Top half of a benchtop centrifuge's housing, which also encloses mains parts. It carries lid, lock and panel. Datum: rotor axis, x rearward, z from the bench.

- Lower half: seam at z = 83 + (x + 140)²/2640, reaching x -231 to 176.5, y ±170. A 1.4 tongue, 1.6 inside the outline, stands 2 above it. 4.2 tapping screws rise at (±134, ±102), from towers that end at z 179.5 in front and 167 behind.
- Chamber seal: grips a 290 mm round edge, z 187.5 to 190.5; flat to 296.
- Lid: 5 mm pins at x 153.5, z 204, 460 N each, with torsion springs round them. The lid must stop at 99°.
- Lock frame: screwed up at (-162.5, ±74), z 186, pressing up with 120 N. An 11 x 2 striker passes at x -159, y 0.
- Panel: from x -169, z 212 downwards, facing forward, 30° above level; eight keys, lamps, display; board 11 beneath.
- Wiped with ethanol.
- 3,000 a year.

Mains parts inside call for a flame-retardant plastic, and the many bosses for injection moulding: ABS V0 with 3 mm walls, which also suits the seal's grip.

The hinge block grows out of the back wall. Inside it, 3 mm webs carry the pins' inner ends and take the springs' legs. Its flat back leans 16° and is the lid's stop, so no separate stop is needed.

The two slots for the springs' lid legs, 2.4 mm wide at y -50.7 and 31.3, start at z 204, 13 mm above the deck. Slots from z 186 would let the springs in with their legs aslant, but would cut through the deck and the seal's edge, and liquid on the deck, which falls rearward, could run through them onto mains parts. With the lid at 99° the legs cross the inside of the block's back wall from z 205 up, so the slots start 1 mm below that, which is 3.3 mm under the legs when the lid is shut. The springs go in from below with these legs upright.

At the seam the shell is rebated to a 1.4 mm skin, leaving 0.2 beside the tongue. Bosses with 3.4 mm pilots take the housing screws. The lock's bosses end at z 186, so a tug on the lid presses the frame against them and doesn't load its screws.

The panel slopes, but its openings run level, so that one slide can draw them. Each key has a dish 0.6 deep round its hole, into which a covering film can flex. Five bosses hold the board 11 mm down.

The model, in build123d:

```python
"""Upper shell."""

from functools import cache
from math import cos, pi, radians, sin, tan
from build123d import *

WALL = 3
SEAM = 83
DECK = 191
BULGE = 0.05
WAIST = (231, 176.5, 170, 4.4, 5.7)
UPPER = ((55, 0, 234, 179, 172, 4.4, 5.7), (SEAM, 1, *WAIST), (118, 0.7, 221.5, 172.5, 168, 4.25, 5.7),
         (158, 0.35, 196, 169, 163.5, 5, 5.7), (216, 0, 159, 162, 149, 6, 5.7))
SEAM_BAND = ((60, 0, *WAIST), (140, 0, *WAIST))
SEAT_Z, SEAT_R, MOUTH_R = 190.5, 148, 145
TOWERS, TOWER_DROP = [(x, y) for x in (-134, 134) for y in (-102, 102)], 24
HINGE_X = 153.5
HINGE_Z = 204
BLOCK_HALF = 59
BLOCK_R = 8.4
BLOCK_LEAN = 16
LID_OPEN = 29
PIN_D = 5
CLIP_Y = 29
WIRE = 1.8
COIL_R = 4.2
COIL_PITCH = 1.9
COILS = 10
COIL_TURN = 360 * COILS + 90 - LID_OPEN
COIL_LENGTH = COIL_PITCH * COIL_TURN / 360
SPRING_Y = [y + COIL_LENGTH / 2 for y in (-41, 41)]
PANEL = Plane((-169, 0, 212), x_dir=(0, -1, 0), z_dir=(-cos(radians(30)), 0, sin(radians(30))))
PLATEAU = [(80, 10), (73, -46), (62, -86), (45, -109), (0, -118)]
KEYS = [(u, -73) for u in (-38, -16, 16, 38)] + [(u, -91) for u in (-27, -9, 9, 27)]
LAMPS = [(49, -36 - 4.5 * k) for k in range(6)]
KEY_D = 14
LCD_V = -47
BOARD_DEPTH = 11
PANEL_SCREWS = [(-56, -42), (56, -42), (-52, -88), (52, -88), (0, -82)]
LOCK = Plane((-156.5, 0, 150), x_dir=(0, -1, 0), z_dir=(-1, 0, 0))
LOCK_TOP, LOCK_SCREWS = 186, [(-162.5, y) for y in (-74, 74)]
HOOK_LIFT = 1.5
HOOK_T = 3
STRIKER_X = LOCK.origin.X - HOOK_LIFT - HOOK_T / 2
BLADE_FRONT, BLADE_REAR = STRIKER_X - 5, STRIKER_X + 6
CUT, KEEP = Mode.SUBTRACT, Mode.INTERSECT


def seam(x):
    """How far the seam bows up at x."""
    return (x + 140) ** 2 / 2640


def deck(x):
    """How far the deck rises toward the panel at x."""
    return 19.5 * ((170 - x) / 340) ** 4


def outline(points):
    """A face through corners (x, y), or (x, y, radius) where one is rounded."""
    with BuildSketch() as s:
        Polygon(*[p[:2] for p in points], align=None)
        for x, y, r in (p for p in points if len(p) == 3):
            fillet(s.vertices().sort_by_distance((x, y, 0))[0], r)
    return s.face()


def prism(plane, points, start, end):
    return Solid.extrude(plane.offset(start) * outline(points), plane.z_dir * (end - start))


def turned(points):
    return Solid.revolve(Plane.XZ * outline(points), 360, Axis.Z)


def post(at, z0, z1, d0, d1=None):
    return Pos(*at) * turned([(0, z0), (d0 / 2, z0), ((d1 or d0) / 2, z1), (0, z1)])


def block(x0, x1, y0, y1, z0, z1):
    return Pos(min(x0, x1), min(y0, y1), min(z0, z1)) * Solid.make_box(abs(x1 - x0), abs(y1 - y0), abs(z1 - z0))


def wedge(middle, half0, z0, half1, z1):
    """Corners of a drafted rib's or slot's section."""
    return [(middle - half0, z0), (middle + half0, z0), (middle + half1, z1), (middle - half1, z1)]


def ring(row, bow):
    z, share, front, rear, half, n_front, n_rear = row
    for k in range(48):
        c, s = cos(k * pi / 24), sin(k * pi / 24)
        n = n_front if c > 0 else n_rear
        u, v = (-w * (abs(c) ** n + abs(s) ** n) ** (-1 / n) for w in (c, s))
        x = (rear - front) / 2 + (rear + front) / 2 * u * (1 - BULGE * v * v)
        yield Vector(x, half * v * (1 - BULGE * u * u), z + share * bow(x))


@cache
def hull(rows, bow, wall=0):
    """The smooth body through the rows, or the room that lies a wall inside it."""
    rings, wires = [list(ring(row, bow)) for row in rows], []
    for i, points in enumerate(rings):
        low, high = rings[max(i - 1, 0)], rings[min(i + 1, len(rings) - 1)]
        out = [(points[(k + 1) % 48] - points[k - 1]).cross(high[k] - low[k]).normalized() for k in range(48)]
        if i in (0, len(rings) - 1):
            level = round(out[12].Z)
            out = [Vector(n.X * (1 - abs(level) / 2), n.Y * (1 - abs(level) / 2), level) for n in out]
        wires.append(Wire([Edge.make_spline([p - n * wall for p, n in zip(points, out)], periodic=True, parameters=list(range(49)))]))
    return Solid.make_loft(wires)


def above(z, bow):
    """All that lies over the seam's or deck's curve, set at the height z."""
    with BuildPart() as p:
        with BuildSketch(Plane.XZ.offset(-300)):
            with BuildLine():
                curve = Spline([(x, z + bow(x)) for x in range(-300, 301, 25)])
                Polyline(curve @ 1, (300, 400), (-300, 400), curve @ 0)
            make_face()
        extrude(amount=600)
    return p.part


def shield(points, grow=0):
    """The panel's outline, from its right half."""
    right = [(u * (1 + grow / 70), v - 2 * grow * (v / 118) ** 2) for u, v in points]
    with BuildSketch() as s:
        with BuildLine():
            curve = Spline([(-u, v) for u, v in right[:-1]] + right[::-1])
            Line(curve @ 1, curve @ 0)
        make_face()
    return s.face()


def plateau(wall=0):
    """The raised field that carries the panel."""
    with BuildPart() as p:
        loft([PANEL.offset(-wall - deep) * shield(PLATEAU, deep - wall / 2) for deep in (0, 16)])
        add(above(DECK - wall - 0.2, deck), mode=CUT)
        if not wall:
            fillet(p.faces().sort_by(Axis(PANEL.origin, PANEL.z_dir))[-1].edges(), 3)
    return p.part


def scoop(wall=0):
    """The gasket's seat, which widens into the rising deck at the front."""
    with BuildPart() as p:
        add(post((0, 0), SEAT_Z - wall, 215, 2 * SEAT_R + 0.6 + 1.2 * wall, 2 * SEAT_R + 1.4 + 1.2 * wall))
        add(Pos(-22, 0) * turned([(0, 193.5 - wall), (132 + 0.5 * wall, 193.5 - wall, 12 + wall), (144 + 1.2 * wall, 215), (0, 215)]))
    return p.part


def hinge_block(wall=0):
    """The block rises out of the housing's back wall. Its flat back is the open lid's stop."""
    r, lean = BLOCK_R - wall, radians(BLOCK_LEAN)
    corner = HINGE_X + r * (1 - sin(lean)) / cos(lean)
    with BuildPart() as p:
        add(prism(Plane.XZ, [(HINGE_X - r - 0.4, 184), (HINGE_X - r, HINGE_Z + r, r - 0.2), (corner, HINGE_Z + r, r),
                             (corner + (HINGE_Z + r - 184) * tan(lean), 184)], -70, 70))
        add(prism(Plane.YZ, wedge(0, BLOCK_HALF + 0.2 - 1.7 * wall, 180, BLOCK_HALF - 0.3 - 1.7 * wall, 214), 130, 180), mode=KEEP)
        add(post((0, 0), 180, 215, 2 * SEAT_R + 1 + 1.2 * wall, 2 * SEAT_R + 2 + 1.2 * wall), mode=CUT)
        add(hull(UPPER, seam, wall + 0.2), mode=KEEP)
    return p.part


def upper_body(wall=0):
    with BuildPart() as p:
        add(hull(UPPER, seam, wall))
        add(above(DECK - wall, deck), mode=CUT)
        if not wall:
            fillet(p.faces().sort_by(Axis.Z)[-1].edges(), 4)
        add([plateau(wall), hinge_block(wall)])
        add(scoop(wall), mode=CUT)
    return p.part


def tower_top(x):
    return DECK + deck(x) - TOWER_DROP


def level_with(u, v):
    """A place in the panel's wall, facing the way that the mould's slide draws."""
    return Plane.YZ.location * Pos(Plane.YZ.to_local_coords(PANEL.from_local_coords((u, v, -WALL / 2))))


drilled = True

with BuildPart() as rebate:
    add(hull(SEAM_BAND, seam, 1.4))
    add(above(SEAM + 2.3, seam), mode=CUT)
with BuildPart() as webs:  # pin bearings and spring abutments
    add([prism(Plane.YZ, wedge(s * (CLIP_Y - 1.6), 1.4, 194, 1.6, 214), 140, 170) for s in (-1, 1)])
    add([prism(Plane.YZ, wedge(y, 1.4, 187, 1.6, 210), HINGE_X + COIL_R + WIRE / 2, 170) for y in SPRING_Y])
    add(hinge_block(WALL / 2), mode=KEEP)
with BuildPart() as p:
    add(upper_body())
    add(above(SEAM + 0.4, seam), mode=KEEP)
    add(upper_body(WALL), mode=CUT)
    add(rebate.part, mode=CUT)
    add(post((0, 0), 180, 200, 2 * MOUTH_R), mode=CUT)
    add(webs.part)
    add(Plane.XZ * post((HINGE_X, HINGE_Z), -70, 70, PIN_D + 0.1), mode=CUT)
    add([prism(Plane.YZ, wedge(y - COIL_LENGTH, 1.2, HINGE_Z, 1.5, 213), 125, HINGE_X + 6.5) for y in SPRING_Y]  # for the lid legs; the deck stays whole
        + [prism(Plane.YZ, wedge(0, 2.1, 188, 2.4, 214), BLADE_FRONT - 2.3, BLADE_REAR + 1.5)], mode=CUT)
    bosses = [(at, tower_top(at[0]), 9, 3.4) for at in TOWERS] + [(at, LOCK_TOP, 7.5, 2.8) for at in LOCK_SCREWS]
    add([post(at, z, DECK + deck(at[0]) - 2, d, d + 0.6) for at, z, d, _ in bosses])
    add([post(at, z, DECK + deck(at[0]) - WALL, pilot, pilot - 0.4) for at, z, _, pilot in bosses], mode=CUT)
    across = Plane(PANEL.origin, x_dir=PANEL.y_dir, z_dir=PANEL.x_dir)
    add([prism(across, [(v - 3.2, -2), (v - 3.2, -BOARD_DEPTH), (v + 3, -BOARD_DEPTH), (v + 19.5, -2)], u - 2.9, u + 2.9) for u, v in PANEL_SCREWS])
    if drilled:
        add([PANEL * post(at, -BOARD_DEPTH, 1, 2.3) for at in PANEL_SCREWS], mode=CUT)
    add([PANEL * post(at, -0.6, 0.2, KEY_D - 3, KEY_D + 1) for at in KEYS], mode=CUT)  # dishes that the film flexes into
    add([level_with(*at) * post((0, 0), -5, 5, 5.7, 5.5) for at in KEYS]  # under the film
        + [level_with(0, LCD_V) * block(-45, 45, -13, 13, -10, 10), level_with(LAMPS[0][0], LCD_V) * block(-1.5, 1.5, -12, 12, -10, 10)], mode=CUT)

result = p.part
```
